A 70 A relay sits on top of a robot's frame, where hands reach in during experiments, and its terminals must be covered. It stands on a slotted rail 20 mm wide that takes M5 nuts. Measured to the left from a datum on the rail, the relay's body reaches from 29 to 59 mm, is 27 mm deep, centred on the rail, and 27 mm high. Its 3 mm thick fixing tab starts at 6 mm, with an M5 button screw at 13 mm. Three stiff cables, up to 5 mm thick, come in from behind to terminals on the relay's back, 44 mm from the datum and 8.5, 13.5 and 18.5 mm above the rail. The coil gives off 2 W. The cover must come off without loosening the relay. Two are needed a year.

The cover has to insulate and carries no load, so it is printed in PETG with 1.8 mm walls.

It follows what it hides: a low step, 24 mm long and 20 mm high, over the tab and its screw, then 40 mm at a height of 32 mm over the relay, which keeps about 3 mm at both ends and above. It is open underneath, so it drops over the relay.

A back left open for the cables misses the main need: the terminals then lie only 3.5 mm inside an opening 36 mm wide and 30 mm high, where a finger or a tool reaches them. So the back has a 1.8 mm wall too, 1.7 mm clear of the relay, with a slot for the cables 7 mm wide, 44 mm from the datum, running from the lower edge up to 22 mm so that the cover still drops on. Two air slots on each side of it, 4 mm wide and 8 mm high, start above the cables and let the coil's heat out. This wall keeps fingers out, but 6 mm of the slot stay free below the lowest cable, where a thin tool still reaches a terminal. So the cables' designer is asked for a thin heat-shrink sleeve on each terminal, drawn over the end of its cable and at most 6 mm across, which passes the slot.

An ear at each end, 14 mm long and 3 mm thick, has its own M5 hole over the rail's slot, so the relay's screw stays untouched. Printed on its closed front, it stands with the back wall upward. That wall needs support inside, which comes out through the open underside.

The model, in OpenSCAD:

```openscad
// Left guard. The stepped cover of the relay, open underneath, with a slot in its
// back wall for the three cables. x = 0 is the datum on the rail, and the steps run
// from it toward -x, to the left.

$fn = 96;
eps = 0.01;

CLEAR = 5.5;  // M5, ISO 273
SHEET = 3;
HOOD_WALL = 1.8;
GUARD_D = 34;
GUARD_LOW = [24, 20];
GUARD_HIGH = [40, 32];
GUARD_EAR = 14;
RELAY_X = 44;  // the relay's middle, where its cables come in
CABLE_SLOT = [7, 22];  // width and height, from the lower edge
AIR_SLOT = [4, 8];  // width and height
AIR_SLOTS = [-14, -8, 8, 14];  // their places beside the cables' middle

GUARD_L = GUARD_LOW[0] + GUARD_HIGH[0];
GUARD_HOLES = [-GUARD_EAR / 2, GUARD_L + GUARD_EAR / 2];

// The two steps seen from the front, inset by wall and drawn down to -below.
module outline(wall, below) {
    for (step = [[0, GUARD_LOW[1]], [GUARD_LOW[0], GUARD_HIGH[1]]])
        translate([step[0] + wall, -below])
            square([GUARD_L - step[0] - 2 * wall, step[1] - wall + below]);
}

module hood(wall = 0, below = 0) {
    rotate([90, 0, 0])
        linear_extrude(GUARD_D - 2 * wall, center = true)
            outline(wall, below);
}

// An opening in the back wall, centred on x, from z upward.
module back_slot(x, z, size, below = 0) {
    translate([x - size[0] / 2, GUARD_D / 2 - 1.5 * HOOD_WALL, z - below])
        cube([size[0], 3 * HOOD_WALL, size[1] + below]);
}

mirror([1, 0, 0])
    difference() {
        union() {
            hood();
            translate([-GUARD_EAR, -GUARD_D / 2, 0])
                cube([GUARD_L + 2 * GUARD_EAR, GUARD_D, SHEET]);
        }

        hood(HOOD_WALL, eps);  // leaves a wall at the front and at the back

        back_slot(RELAY_X, 0, CABLE_SLOT, eps);
        for (x = AIR_SLOTS)  // above the terminals
            back_slot(RELAY_X + x, CABLE_SLOT[1], AIR_SLOT);

        for (x = GUARD_HOLES)
            translate([x, 0, -eps])
                cylinder(d = CLEAR, h = SHEET + 2 * eps);
    }
```
